A drone's spray boom hangs under a sheet metal tray. At two places it is held by a split clamp, and this is the upper half, between tray and boom. With two a drone, the yearly need is 400. Datum: the boom's axis.

- The boom is a thin aluminium tube, 10 mm in diameter with a 1 mm wall. It must neither slide nor be crushed.
- The tray's flat underside lies 14 mm above the axis.
- Two M4 screws, 12 mm to each side of the axis, come down through the tray and this half into threads in the lower half.
- The boom reaches 1.1 m beyond the clamp. In a hard landing it loads the clamp with about 50 N, up or down.
- Crop spray wets it, and it is hosed down.

The saddle does two jobs: it sets the boom 14 mm below the tray and presses on its upper half. A solid block does both, with no separate spacer. It is milled from 6061-T6 and anodised, since 400 a year of so simple a shape need no special tooling.

The block is 33 mm wide, which leaves 2.2 mm of metal outside the 4.5 mm screw holes. Along the boom it is 10 mm thick, which spreads the grip over one tube diameter; a narrow edge would dent a 1 mm wall. The 50 N is small beside what two M4 screws hold.

The groove has the boom's own 5 mm radius. The lower face stops 0.5 mm above the axis, so the screws close the clamp on the tube before the two halves can touch. The holes are plain, because the threads are in the lower half. The two upper edges along the boom have 1.5 mm radii.

The part in OpenSCAD (millimetres):

```openscad
// Boom saddle.

$fn = 96;

CLEAR_M4 = 4.5;   // ISO 273, medium
CLAMP_GAP = 0.5;  // each half stops so far short of the tube's axis
CLAMP_W = 33;
CLAMP_T = 10;
CLAMP_BOLT_Y = 12;
CLAMP_R = 1.5;
BOOM_D = 10;
BOOM_DROP = 14;

eps = 0.01;

// Outline with its two upper corners rounded.
module clamp_outline(width, high, corner) {
    hull() {
        translate([-width / 2, CLAMP_GAP])
            square([width, high - CLAMP_GAP - corner]);
        for (side = [-1, 1])
            translate([side * (width / 2 - corner), high - corner])
                circle(corner);
    }
}

// Half a split clamp above a tube along x, with a screw on each side.
module clamp_half(bore, width, thick, high, bolt_y, hole, corner = 1) {
    difference() {
        rotate([90, 0, 90])
            linear_extrude(thick, center = true)
                clamp_outline(width, high, corner);
        rotate([0, 90, 0])
            cylinder(d = bore, h = 2 * thick, center = true);
        for (y = [bolt_y, -bolt_y])
            translate([0, y, CLAMP_GAP - eps])
                cylinder(d = hole, h = high - CLAMP_GAP + 2 * eps);
    }
}

clamp_half(BOOM_D, CLAMP_W, CLAMP_T, BOOM_DROP, CLAMP_BOLT_Y, CLEAR_M4, CLAMP_R);
```
